- Lowest piece of a robot's stand; it passes the load from the column into a concrete floor.
- Datum: the column's axis. The column is upright steel pipe, 323.85 mm outside with a 6.35 mm wall.
- Floor anchors: four M20 at x = ±160, y = ±160 mm, drilled on site, so their places vary by a millimetre or two. Nuts are tightened from above, outside the column.
- Worst load, in an emergency stop: 4,100 N m of tilting in any direction, 2,000 N m of twist, and 290 kg of weight.
- The foot may cover at most 420 × 420 mm of floor.
- Wet workshop floor with coolant.
- 1,500 a year.

The anchors lie 226 mm from the axis and the pipe's wall ends at 162, so the plate has to carry each anchor's pull over 64 mm. Tilting across a diagonal, one anchor takes at most 4,100 / 0.4525 = 9.1 kN. In 19.05 mm plate, about 214 mm wide where the corner meets the pipe, that bends at roughly 45 MPa. S235 is ample, and it welds well to the column.

A flat plate needs only a cutting table. At this thickness plasma is cheap and accurate enough, because the 24 mm holes give each M20 anchor 2 mm of play all round. From the edge of a hole to the pipe there are 52 mm for weld, washer and socket.

I make the plate 380 mm square, with 30 mm from each anchor's centre to the edges and corners rounded to 12. A 200 mm hole in the middle takes out 4.7 kg where the pipe spans it. Paint follows after welding.

The model, in build123d:

```python
"""Stand foot."""

import math
from collections import namedtuple
from build123d import *

def axis_of(at):
    return at(1).origin - at(0).origin


def spot(at, level, place=(0, 0), way=1, spin=0.0):
    """A place on a plane, with z along its axis (way -1: against it) and x turned by spin."""
    return Location(Plane(at(level).from_local_coords(place), at(0).from_local_coords(polar(1, spin)) - at(0).origin, axis_of(at) * way))


def polar(r, angle, centre=(0, 0)):
    return centre[0] + r * math.cos(math.radians(angle)), centre[1] + r * math.sin(math.radians(angle))


def oblong(u0, u1, v0, v1, r):
    return [(u0, v0, r), (u1, v0, r), (u1, v1, r), (u0, v1, r)]


def corner_arcs(corners):
    """Start, middle and end of the arc at each corner."""
    arcs = []
    for a, b, c in zip(corners[-1:] + corners, corners, corners[1:] + corners[:1]):
        tip = Vector(b[:2])
        back, on = (Vector(a[:2]) - tip).normalized(), (Vector(c[:2]) - tip).normalized()
        half = math.acos(back.dot(on)) / 2
        arcs.append((tip + back * (b[2] / math.tan(half)), tip + (back + on).normalized() * (b[2] / math.sin(half) - b[2]), tip + on * (b[2] / math.tan(half))))
    return arcs


def outline(corners, plane=Plane.XY):
    """The sketch of an outline with rounded corners, or of a circle of that diameter."""
    if not isinstance(corners, list):
        return plane * Face(Wire.make_circle(corners / 2))
    arcs, edges = corner_arcs(corners), []
    for corner, arc, following in zip(corners, arcs, arcs[1:] + arcs[:1]):
        edges += [Edge.make_three_point_arc(*arc)] if corner[2] else []
        edges.append(Edge.make_line(arc[2], following[0]))
    return plane * Face(Wire(edges))


def between(corners, at, start, end, place=(0, 0)):
    """Sketch, length and direction of an extrusion from one level to another."""
    return at(start) * Pos(*place) * outline(corners), abs(end - start), axis_of(at) * (end - start)


PITCH = {3: 0.5, 4: 0.7, 5: 0.8, 6: 1, 8: 1.25, 10: 1.5, 12: 1, 14: 1, 16: 2, 25: 1.5, 36: 1.5, 44: 1.5}  # M12, M14 and those from M25 up are fine
LEAD_IN = {"seat": (0.5, 45), "gland": (0.7, 30)}  # width, degrees from the axis


def reamer_drill(d):
    return round(d) - (0.2 if d < 13 else 0.5)


def machine(cuts):
    """Takes the cuts out of the piece that is being built."""
    down = (Align.CENTER, Align.CENTER, Align.MAX)
    for cut in cuts:
        depth, way = abs(cut.mouth - cut.floor), math.copysign(1, cut.mouth - cut.floor)
        if cut.kind == "pocket":
            extrude(*between(cut.size, cut.at, cut.mouth, cut.floor), mode=Mode.SUBTRACT)
            continue
        with Locations(*[spot(cut.at, cut.mouth, place, way, 7) for place in cut.places]):
            Cylinder(cut.size / 2, depth, align=down, mode=Mode.SUBTRACT)
            if cut.kind == "tap":
                Cylinder(round(cut.size - PITCH[cut.size], 1) / 2, depth + 2 * PITCH[cut.size], align=down, mode=Mode.SUBTRACT)
            if cut.kind == "ream":
                Cylinder(reamer_drill(cut.size) / 2, depth + 1, align=down, mode=Mode.SUBTRACT)
            if cut.kind in LEAD_IN:
                width, angle = LEAD_IN[cut.kind]
                Cone(cut.size / 2 - width, cut.size / 2 + width, 2 * width / math.tan(math.radians(angle)), align=down, mode=Mode.SUBTRACT)


STAND_FOOT = 380
STAND_FOOT_T = 19.05
STAND_HOLE = 200
ANCHORS = [(x, y) for x in (-160, 160) for y in (-160, 160)]
Flat = namedtuple("Flat", "t outer windows holes cuts", defaults=((), (), ()))


def square(side, r):
    return oblong(-side / 2, side / 2, -side / 2, side / 2, r)


FOOT_PLATE = Flat(STAND_FOOT_T, square(STAND_FOOT, 12), [STAND_HOLE], [(24, ANCHORS)])
flat = FOOT_PLATE

with BuildPart() as plate:
    with BuildSketch():
        add(outline(flat.outer))
        for window in flat.windows:
            add(outline(window), mode=Mode.SUBTRACT)
        for d, places in flat.holes:
            with Locations(*places):
                Circle(d / 2, mode=Mode.SUBTRACT)
    extrude(amount=flat.t)
    machine(flat.cuts)

result = plate.part
```
